- Closes the rear end of a 32 mm hydraulic cylinder, takes in its oil, and softens the piston's arrival. The cylinder moves about 98 kg at 300 mm/s.
- Barrel: 38 mm outside, with a seat 32.3 mm in diameter and 8 mm deep in its end.
- Four M6 tie rods on a 33.2 mm square run past the barrel and take nuts behind this part.
- The piston's end face, 23 mm across, stops against this part. A spear, 8.8 mm thick, stands 14 mm ahead of that face.
- Supply: a G1/4 banjo fitting, 27 mm across.
- A bought M5 needle screw sets the damping.
- 50 bar, so about 4.1 kN on the end.
- Number needed: 150 a year.

I mill the cap from C45 as a 45 mm square block, 33 mm long, with its spigot in one piece. The square just holds the tie rods' 6.6 mm holes, and gives flat sides for port and needle.

The spigot is 32.25 mm across and 8 mm long. An O-ring groove in it seals the barrel.

For the cushion, the piston's spear enters a reamed 9 mm bore. The main way out is then shut but for 0.1 mm all round. The rest of the oil leaves by a 2 mm bypass past the needle. The bypass lies 12.5 mm off the axis, which leaves 1 mm of metal to the bottom of the O-ring groove.

The port sits 18 mm behind the barrel's face, so the whole banjo bears on the block.

The part in build123d (millimetres):

```python
"""Cylinder cap."""

from dataclasses import dataclass
from math import cos, radians, sin, tan
from build123d import *

PLAY = 0.05
POINT = tan(radians(31))  # a drill's point is this many radii long
PITCH = {4: 0.7, 5: 0.8, 6: 1, 8: 1.25, 10: 1.5, 12: 1.75, 16: 2}
CLEARANCE = {4: 4.5, 5: 5.5, 6: 6.6, 8: 9, 10: 11, 16: 17.5}
G14_D, G14_PITCH = 13.16, 1.337  # ISO 228 G1/4
BORE = 32
BLOCK, TIE_D, TIE_SQUARE = 45, 6, 33.2
CAP_L = 33
CAP_PORT = 18
SPIGOT_D = 32.3
SPIGOT_L = 8
GROOVE_Z = 3.5
RING_GROOVE_D = 29
RING_GROOVE_W = 2.8
SPEAR_D = 9
NEEDLE_AT = 19
BYPASS_R = 12.5
BYPASS_D = 2


def polar(r, angle):
    return r * cos(radians(angle)), r * sin(radians(angle))


def facing(at, way):
    return Location(Plane(at, z_dir=way))


def radial(angle, r, z):
    """z points away from the axis, x along it."""
    return Location(Plane((*polar(r, angle), z), x_dir=(0, 0, 1), z_dir=(*polar(1, angle), 0)))


NX = (-1, 0, 0)
NZ = (0, 0, -1)
CORNERS = [(i, j) for i in (-1, 1) for j in (-1, 1)]


@dataclass
class Holes:
    """A pattern of like holes. Each place is a mouth, with z out of the metal."""

    name: str
    at: list
    d: float
    depth: float
    pitch: float = 0  # tapped
    reamed: bool = False
    through: bool = False
    seat: tuple = None  # counterbore: diameter, depth
    sink: float = 0  # countersink's diameter

    @property
    def drill(self):
        return round((self.d - self.pitch) * 10 + 0.01) / 10 if self.pitch else self.d - (0.15 if self.d < 10 else 0.2) * self.reamed

    @property
    def drilled(self):
        return self.depth + (0 if self.through else round(3 * self.pitch) + self.reamed)

    @property
    def mouth(self):
        return self.sink or self.d + 0.8 * self.reamed

    def cutter(self):
        r, core = self.d / 2, self.drill / 2
        top = [(self.seat[0] / 2, 0), (self.seat[0] / 2, -self.seat[1]), (r, -self.seat[1])] if self.seat else [(self.mouth / 2, 0), (r, r - self.mouth / 2)]
        floor = [(0, -self.depth)] if self.through else [(core, -self.depth), (core, -self.drilled), (0, -self.drilled - POINT * core)]
        corners = dict.fromkeys([(0, 0), *top, (r, -self.depth), *floor])
        return Solid.revolve(Face(Wire.make_polygon([(x, 0, z) for x, z in corners])), 360, Axis.Z)

    def heads(self, above=0):
        """Where the screws' heads bear."""
        return [at * Pos(0, 0, above - (self.seat[1] if self.seat else 0)) for at in self.at]


def tapped(name, at, m, depth, pitch=None, **more):
    return Holes(name, at, m, depth, pitch or PITCH[m], **more)


def clear(name, at, m, depth, **more):
    return Holes(name, at, CLEARANCE[m], depth, through=True, **more)


def drill(*patterns):
    for holes in patterns:
        cutter = holes.cutter()
        add([cutter.moved(at) for at in holes.at], mode=Mode.SUBTRACT)


@dataclass
class Turned:
    """Steps along z from start: (diameter, up to z), or (diameter, up to z, diameter there) for a cone."""

    start: float
    outside: list
    inside: list = ()
    edge: float = 0.5
    threads: tuple = ()  # diameter, pitch, from, to

    @property
    def end(self):
        return self.outside[-1][1]

    def is_groove(self, steps, i, side):
        if not 0 < i < len(steps) - 1 or len(steps[i]) > 2:
            return False
        return steps[i][1] - steps[i - 1][1] <= 8 and all(side * (steps[k][0] - steps[i][0]) > 0 for k in (i - 1, i + 1))

    def flank(self, side):
        """(radius, z) along the outside (1) or the inside (-1), with its edges chamfered."""
        steps = self.outside if side > 0 else self.inside or [(0, self.end)]
        corners, z = [], self.start
        for i, (d, end, *cone) in enumerate(steps):
            ends = []
            for k, at, inward in ((i - 1, z, 1), (i + 1, end, -1)):
                if cone or not d:
                    ends.append([((cone[0] if cone and inward < 0 else d) / 2, at)])
                    continue
                beside = None if not 0 <= k < len(steps) else steps[k][2] if k < i and len(steps[k]) > 2 else steps[k][0]
                drop = self.edge if beside is None else 0 if self.is_groove(steps, k, side) else side * (d - beside) / 2
                c = max(min(self.edge, drop, (end - z) / 3), 0)
                ends.append([(d / 2 - side * c, at), (d / 2, at + inward * c)][::inward])
            corners, z = corners + ends[0] + ends[1], end
        return list(dict.fromkeys((round(r, 4), round(z, 4)) for r, z in corners))

    def section(self):
        inside = [p for p in self.flank(-1)[::-1] if p not in self.flank(1)]
        if self.inside and not self.inside[0][0]:
            inside = inside[:-2] + [(0, self.inside[0][1]), (0, self.start)]
        return Face(Wire.make_polygon([(r, 0, z) for r, z in self.flank(1) + inside]))


def outline(corners, radius=0):
    """A polygon; a third number at a corner is its own radius."""
    with BuildSketch() as sketch:
        Polygon(*[c[:2] for c in corners], align=None)
        for x, y, *own in corners:
            if r := own[0] if own else radius:
                fillet(sketch.vertices().sort_by_distance((x, y, 0))[0], r)
    face = sketch.face()
    return face if face.normal_at().Z > 0 else -face


def oblong(x0, x1, y0, y1, radius=0):
    return outline([(x0, y0), (x1, y0), (x1, y1), (x0, y1)], radius)


def ring_groove(z, bore=BORE):
    """The steps of a spigot's O-ring groove, about z."""
    return [(bore - PLAY, z - RING_GROOVE_W / 2), (RING_GROOVE_D, z + RING_GROOVE_W / 2)]


TIE_XY = [(i * TIE_SQUARE / 2, j * TIE_SQUARE / 2) for i, j in CORNERS]
SPIGOT = Turned(0, [*ring_groove(GROOVE_Z, SPIGOT_D), (SPIGOT_D - PLAY, SPIGOT_L - 0.8), (SPIGOT_D - PLAY, SPIGOT_L, SPIGOT_D - PLAY - 1.6)], edge=0)


def cushion_holes(height, room):
    """The bypass from the barrel, past the needle, into the port's room."""
    side = facing((-height / 2, 0, SPIGOT_L - NEEDLE_AT), NX)
    return [Holes("bypass", [Pos(-BYPASS_R, 0, SPIGOT_L)], BYPASS_D, NEEDLE_AT),
            tapped("cushion needle", [side], 5, height / 2 - BYPASS_R - 2.7),
            Holes("needle seat", [side], BYPASS_D, (height - room) / 2 + 0.5)]


CAP_PORT_AT = radial(0, BLOCK / 2, -CAP_PORT)
CAP_NEEDLE = cushion_holes(BLOCK, SPEAR_D)
CAP_HOLES = [clear("tie rods", [Pos(x, y) for x, y in TIE_XY], TIE_D, CAP_L), *CAP_NEEDLE,
             Holes("cushion bore", [Pos(0, 0, SPIGOT_L)], SPEAR_D, SPIGOT_L + CAP_PORT + 4, reamed=True),
             Holes("port", [CAP_PORT_AT], G14_D, 11, G14_PITCH), Holes("port passage", [CAP_PORT_AT], 6, BLOCK / 2 - 2)]


def cap_outline():
    return oblong(-BLOCK / 2, BLOCK / 2, -BLOCK / 2, BLOCK / 2, 2)


with BuildPart() as part:
    extrude(cap_outline(), CAP_L, NZ)
    revolve(SPIGOT.section(), Axis.Z)
    drill(*CAP_HOLES)

result = part.part
```
